A thumb or toe rolls this wheel in a slot of a floor register to set the damper. Datum: its axis, at the seat of its stud; distances inboard.

- Stud: 6 mm journal, 1.6 mm long, under a 9 mm head. Seat: 10 mm wide.
- Face: top 21.5 mm above the axis. The wheel stands 1 to 2 mm proud at every setting.
- A louvre beside it reaches 0.8 mm inboard; a tie bar starts at 8 mm. Side wall: 24.1 mm from the axis.
- Crank pin: 2.5 mm tail, collar inboard, 10 mm from the axis, 45.5° above horizontal when shut, on the wall's side.
- Fixed stop: 11 mm wide, 1 mm thick, reaching 5 mm inboard, centred 12 mm from the axis and 51.5° below horizontal, on the wall's side. Allow 89° to open, the wheel's top rolling away from the wall, and 5° past shut.
- Below the axis, on the side away from the wall, a spring foot passes 22 mm from it when shut.
- Straight below the axis a damper axle crosses the wheel's plane. As it turns, it comes within 15.5 mm of the wheel's axis.
- Push: 60 N. Bare skin, wet mopping. 200,000 a year.

Skin touches the rim and the stop loads the disc, so I draw the wheel from 1.2 mm DC01, tumble it and powder coat it.

With a 23 mm radius the crests stand 1.5 mm above the face and clear the side wall by 1.1 mm. Seven scallops, 24° apart, cover the whole travel. The rim turns over to 3.5 mm wide, so the thumb rests on a band, and it still passes 1.5 mm from the tie bar.

A hub raised 2.8 mm reaches toward the seat and keeps the disc clear of the louvre. Holes of 6.4 and 2.9 mm leave room for powder.

Away from the grip the disc shrinks to 14.5 mm radius to clear the damper axle by 1 mm, and the spring foot with it, then to 10 mm in a notch for the stop. The notch's ends are cut parallel to the stop's edges, so they land squarely: 60 × 23 / 12 = 115 N on 1.2 mm² is 96 MPa.

The model, in FreeCAD:

```python
"""Thumbwheel.

Origin: on the axis, at the disc's outboard face, 3 mm inboard of the stud's seat.
Z points outboard to the seat, X to the side wall, Y up.
When shut, the wheel stands 1.5 degrees further round than drawn, from X towards Y; it opens the same way.
"""

from math import asin, atan2, cos, degrees, radians, sin, sqrt, tan

import FreeCAD as App
import Part
from FreeCAD import Vector

SIDE_L = 242
BOSS_D = 10
BOSS_H = 3.5
STOP_W = 11
FIT = 0.1  # room at the stop tab, for paint
SWING = 89
WHEEL_X = 114.5
WHEEL_R = 23
RIM_W = 3.5
CREST_R, VALLEY_R, CREST_PITCH, FIRST_CREST, RIM_BEND = 3.2, 2, 24, 114, 2.4
WHEEL_T, CREST_COUNT, GRIP_MARGIN, DISC_R, NOTCH_R, WHEEL_HOLE = 1.2, 7, 10, 14.5, 10, 6.4
NOTCH_LEAD = 18  # degrees from the last crest to the middle of the stop tab
PIN_HOLE = 2.9  # like WHEEL_HOLE, it leaves room for the powder
OVERRUN = 5  # degrees past shut to the stop tab: the wheel takes up the play, and presses the blades home
CRANK_R = 10
CRANK_ANGLE = 44
SIDE_PLAY = 0.2


def polar(radius, angle):
    return Vector(radius * cos(radians(angle)), radius * sin(radians(angle)), 0)


END_X = SIDE_L / 2
CRANK = polar(CRANK_R, CRANK_ANGLE)
HUB_H = END_X - BOSS_H - SIDE_PLAY - WHEEL_X
NOTCH_TO = FIRST_CREST - (CREST_COUNT - 1) * CREST_PITCH - NOTCH_LEAD
NOTCH_FROM = NOTCH_TO - OVERRUN - SWING
GRIP_TO = FIRST_CREST + GRIP_MARGIN


def wheel_form(under):
    """A scalloped disc with a rounded edge and a raised hub: the wheel's outside, or a layer `under` inside it."""
    crest, half = WHEEL_R - CREST_R, radians(CREST_PITCH / 2)
    valley = crest * cos(half) + sqrt((CREST_R + VALLEY_R) ** 2 - (crest * sin(half)) ** 2)
    to_valley = polar(valley, CREST_PITCH / 2) - polar(crest, 0)
    to_valley.normalize()
    blend = polar(crest, 0) + to_valley * (CREST_R - under)
    blend_r, blend_angle = blend.Length, degrees(atan2(blend.y, blend.x))

    edges = []
    for angle in range(FIRST_CREST, FIRST_CREST + 360, CREST_PITCH):
        crest_start = polar(blend_r, angle - blend_angle)
        crest_end = polar(blend_r, angle + blend_angle)
        valley_mid = polar(valley - VALLEY_R - under, angle + CREST_PITCH / 2)
        valley_end = polar(blend_r, angle + CREST_PITCH - blend_angle)
        edges.append(Part.Arc(crest_start, polar(WHEEL_R - under, angle), crest_end).toShape())
        edges.append(Part.Arc(crest_end, valley_mid, valley_end).toShape())
    form = Part.Face(Part.Wire(edges)).extrude(Vector(0, 0, under - 2 * RIM_W))
    top_edges = [e for e in form.Edges if e.CenterOfMass.z > -0.01]
    form = form.makeFillet(RIM_BEND - under, top_edges)

    # the hub's wall is at 45 degrees
    hub_r = BOSS_D / 2 - under * tan(radians(45 / 2))
    hub = Part.makeCone(hub_r + HUB_H, hub_r, HUB_H)
    return form.fuse(hub).removeSplitter().translated(Vector(0, 0, -under))


def wheel_outline():
    """The grip's sector on a disc, with a notch whose ends meet the stop tab's edges squarely"""
    grip_r = WHEEL_R + RIM_W

    def notch_start(radius):
        return NOTCH_FROM + 360 - degrees(asin((STOP_W + FIT) / 2 / radius))

    def notch_end(radius):
        return NOTCH_TO + degrees(asin((STOP_W + FIT) / 2 / radius))

    start = polar(NOTCH_R, notch_end(NOTCH_R))
    grip_start = polar(grip_r, notch_end(grip_r))
    grip_mid = polar(grip_r, (NOTCH_TO + GRIP_TO) / 2)
    grip_corner = polar(grip_r, GRIP_TO)
    grip_end = polar(DISC_R, GRIP_TO)
    disc_mid = polar(DISC_R, (GRIP_TO + notch_start(DISC_R)) / 2)
    disc_corner = polar(DISC_R, notch_start(DISC_R))
    disc_end = polar(NOTCH_R, notch_start(NOTCH_R))
    notch_mid = polar(NOTCH_R, (NOTCH_FROM + NOTCH_TO) / 2)
    curves = [
        Part.LineSegment(start, grip_start),
        Part.Arc(grip_start, grip_mid, grip_corner),
        Part.LineSegment(grip_corner, grip_end),
        Part.Arc(grip_end, disc_mid, disc_corner),
        Part.LineSegment(disc_corner, disc_end),
        Part.Arc(disc_end, notch_mid, start),
    ]
    face = Part.Face(Part.Wire([c.toShape() for c in curves]))
    outline = face.translated(Vector(0, 0, -RIM_W)).extrude(Vector(0, 0, 2 * RIM_W))
    # only the upright edges have their middle at Z = 0
    corners = [
        e for e in outline.Edges if abs(e.CenterOfMass.z) < 0.01 and e.CenterOfMass.Length < WHEEL_R
    ]
    return outline.makeFillet(WHEEL_T / 2, corners)


def hole(diameter, center):
    return Part.makeCylinder(diameter / 2, 2 * RIM_W, center - Vector(0, 0, RIM_W))


wheel = wheel_form(0).cut(wheel_form(WHEEL_T)).common(wheel_outline())
wheel = wheel.cut(hole(WHEEL_HOLE, Vector(0, 0, 0))).cut(hole(PIN_HOLE, CRANK))

result = wheel.removeSplitter()
Part.show(result)
```
